Four of these hold up the transfer table between two baths. Each stands on a rail 50 mm wide, and its top is 442 mm above that rail. A 30 mm square cross bearer butts on its inner face, flush with the top, and two 30 mm square side rails butt on it along the line, centred 15 and 235 mm below the top. Each leg carries some 15 kg, and a jammed row can push the table along the line with 980 N, shared by all four. Twelve a year are needed, for a wet hall.

Weight hardly matters here; the jam does. As a plain cantilever each leg would see 980 / 4 × 442 mm = 108 N·m. A 40 x 40 x 2 mm box tube takes this at about 30 MPa, and the side rails stiffen it further.

The 40 mm width suits the neighbours. It leaves 5 mm on each side of the 50 mm rail for a fillet weld, and leaves 5 mm of face on each side of the 30 mm bearers.

It is cut square, 440 mm long, from stainless steel 304 tube and has no holes, since everything that meets it is welded.

A 40 x 40 x 2 mm cap of the same steel closes its top. Nothing else covers it, while the rail closes its foot, so in the wet hall an open leg would fill with 36 x 36 x 442 mm, or 0.57 litres, of water that cannot drain. Tube and cap together make up the 442 mm, so the cap ends flush with the bearer. It is welded on all round and its seam dressed flush before the leg goes into the frame, since the bearer and the upper side rail then cover part of the seam.

The model, in build123d:

```python
"""Table leg."""

from collections import namedtuple
from build123d import *

CUT = Mode.SUBTRACT
CORNER_TUBE = (50, 50, 5)  # thick enough to tap
END_TUBE = (50, 30, 2)
BASE_TUBE, RAIL_TUBE, CROSS_TUBE, LIGHT_TUBE, SMALL_TUBE = (50, 100, 3), (50, 75, 2), (50, 50, 2), (40, 40, 2), (30, 30, 2)
TRACK_TUBE, DROP_TUBE, STAND_TUBE, PRONG_TUBE = (60, 40, 4), (80, 60, 1.5), (60, 30, 2), (20, 20, 1.5)
OUTER_Y = 1050
SIDE_Y, INNER_Y = OUTER_Y - 25, OUTER_Y - 50
BED_Z = 290
RIM_Z = 975
BELT_Z = 1075
RAIL_H = RAIL_TUBE[1]
BASE_JOINT_X = 4400
LINK_RAIL_Z = 755
UPPER_BRIDGE_Z = 2067
UPPER_BRIDGE_END, LOWER_BRIDGE_START = 4640, 4560
BATH_PITCH = 50.8
LIFT_PITCH = 15.875
STATION = 8 * BATH_PITCH  # one push of the shuttle; a rack hangs at every second station


class Module(namedtuple("Module", "name entry stations posts legs deck top links brackets guides bearers stays level")):
    """One bath with its frame, lifts and shuttle. entry: x of the first lift; level: height at which packs leave."""

    exit = property(lambda m: m.entry + m.stations * STATION)
    span = property(lambda m: m.stations * STATION)
    middle = property(lambda m: m.entry + m.span / 2)
    inside = property(lambda m: (m.posts[0] + RAIL_H / 2, m.posts[2] - RAIL_H / 2))
    roof = property(lambda m: (m.entry - END_BEAM_OUT - 25, m.posts[2] + RAIL_H / 2))
    rail_z = property(lambda m: m.top - 180)
    rod_top = property(lambda m: m.top - 172)
    shaft_z = property(lambda m: IDLER_Z + m.links * LIFT_PITCH)


WASH = Module("Wash", -30, 9, (52, 1896, 3802), (520, 1358, 2460, 3320), 1710, 2540, 111, (392, 1055, 1690, 2105, 2770, 3415), (650, 1926, 3180), (450, 1926), (520, 1358, 2460, 3320), 1200)
RINSE = Module("Rinse", 4950, 7, (4987, 7190, 7987), (7190,), 1585, 2365, 100, (5450, 6160, 6950, 7480), (650, 1926, 2380), (450, 1400), (5500, 6350, 7190), 1076)
MODULES = (WASH, RINSE)
END_OUT, END_BEAM_OUT = 570, 150  # from a lift's middle to the frame's end, and to its top beam
START_X, END_X = WASH.entry - END_OUT, RINSE.exit + END_OUT
TANK_Y = 797
IDLER_Z = 723
BED_HANGER_L = 305
PRONG_L = 440
PRONG_Y = (200, 560)
COMB_PITCH = 340
TABLE_LEGS = (4050, 4620)
TABLE_T = 2
CAP_T = 2  # keeps water out of the leg
TABLE_Z = WASH.level - 1 - TABLE_T
BELT_BAR = (6, 66)
SOLE_T = 6
BELT_BAR_TOP = BELT_Z - 3
END_RAIL_Z = BELT_BAR_TOP - BELT_BAR[1] - SOLE_T
HEAD_X = -220
MAST_Y, MAST_H = 750, 250
Cover = namedtuple("Cover", "outline upper lower screws")
FAN_POSTS, FAN_POST_TOP = (4137, 4530), 2520
FAN_COVER = Cover([(3720, 2500), (3750, 2530), (4575, 2530), (4575, 2160), (3900, 2160), (3720, 2315)], slice(0, 3), slice(3, 6), [(3790, 2480), (3790, 2330), *((x, z) for x in FAN_POSTS for z in (2210, 2480))])
STANDS = ((-265, -1215), (-265, -1715))
STAND_TOP = 940
FOOT_BAR = (400, 80, 12)
FOOT_Z = 80
GUTTER_POST_H = 700
DUCT_Z = 2545


def tube(section, length):
    """Sawn box tube along z, about its middle."""
    w, h, wall = section
    with BuildPart() as part:
        with BuildSketch():
            RectangleRounded(w, h, 2 * wall)
            RectangleRounded(w - 2 * wall, h - 2 * wall, wall, mode=CUT)
        extrude(amount=length / 2, both=True)
    return part.part


TUBES = {  # plain sawn members: section, length
    "Wash base rail": (BASE_TUBE, BASE_JOINT_X - START_X),
    "Rinse base rail": (BASE_TUBE, END_X - BASE_JOINT_X),
    "Sleeper": (BASE_TUBE, 2 * INNER_Y),
    "Tank stiffener": (STAND_TUBE, 2 * TANK_Y - 20),
    "Leg": (RAIL_TUBE, RIM_Z - RAIL_H - BED_Z),
    **{f"{m.name} post": (RAIL_TUBE, m.top - RAIL_H - BED_Z) for m in MODULES},
    **{f"{m.name} side rail": (RAIL_TUBE, m.inside[1] - m.inside[0]) for m in MODULES},
    **{f"{m.name} lower mullion": (RAIL_TUBE, m.deck - RAIL_H - RIM_Z) for m in MODULES},
    **{f"{m.name} upper mullion": (RAIL_TUBE, m.top - RAIL_H - m.deck) for m in MODULES},
    **{f"{m.name} top rail": (RAIL_TUBE, m.roof[1] - m.roof[0]) for m in MODULES},
    "Cross beam": (RAIL_TUBE, 2 * INNER_Y),
    "Bearer": (CROSS_TUBE, 2 * INNER_Y),
    "Link rail": (RAIL_TUBE, RINSE.posts[0] - WASH.posts[2] - RAIL_H),
    "Upper bridge": (RAIL_TUBE, UPPER_BRIDGE_END - WASH.roof[1]),
    "Lower bridge": (RAIL_TUBE, RINSE.posts[0] - RAIL_H / 2 - LOWER_BRIDGE_START),
    "Infeed rail": (END_TUBE, WASH.posts[0] - RAIL_H / 2 - START_X),
    "Outfeed rail": (END_TUBE, END_X - RINSE.roof[1]),
    "Head arm": (RAIL_TUBE, WASH.posts[0] - RAIL_H / 2 - HEAD_X + 30),
    "Head spine": (CROSS_TUBE, 390),
    "Sensor mast": (SMALL_TUBE, MAST_H),
    "Sensor bar": (PRONG_TUBE, 2 * MAST_Y + 200),
    "Table leg": (LIGHT_TUBE, TABLE_Z - LINK_RAIL_Z),
    "Table rail": (SMALL_TUBE, TABLE_LEGS[1] - TABLE_LEGS[0] - 40),
    "Table bearer": (SMALL_TUBE, 2 * SIDE_Y - 40),
    "Slide hanger": (LIGHT_TUBE, BED_HANGER_L),
    "Pusher yoke": (SMALL_TUBE, 2 * PRONG_Y[1] + 40),
    "Pusher prong": (PRONG_TUBE, PRONG_L),
    "Comb spine": (TRACK_TUBE, 2 * COMB_PITCH + CROSS_TUBE[0] - 10),
    "Duct strut": (LIGHT_TUBE, DUCT_Z - WASH.top + RAIL_H),
    "Tall duct strut": (LIGHT_TUBE, DUCT_Z - RINSE.top + RAIL_H),
    **{f"{m.name} cable drop": (DROP_TUBE, DUCT_Z - m.deck + RAIL_H) for m in MODULES},
    "Fan foot": (LIGHT_TUBE, FAN_COVER.outline[3][1] - UPPER_BRIDGE_Z + RAIL_H),
    "Fan post": (RAIL_TUBE, FAN_POST_TOP - UPPER_BRIDGE_Z),
    "Corner leg": (CORNER_TUBE, END_RAIL_Z - END_TUBE[1] - BED_Z),
    "Stand post": (STAND_TUBE, STAND_TOP - FOOT_Z - FOOT_BAR[2]),
    "Stand beam": (RAIL_TUBE, STANDS[0][1] - STANDS[1][1] + 90),
    "Gutter post": (RAIL_TUBE, GUTTER_POST_H),
}


def make_table_leg():
    """A tube with a cap welded on its top, toward +z; the two together have the listed length."""
    section, length = TUBES["Table leg"]
    w, h, wall = section
    with BuildPart() as part:
        add(Pos(0, 0, -CAP_T / 2) * tube(section, length - CAP_T))
        with BuildSketch(Plane.XY.offset(length / 2)):
            RectangleRounded(w, h, 2 * wall)
        extrude(amount=-CAP_T)
    return part.part


result = make_table_leg()
```
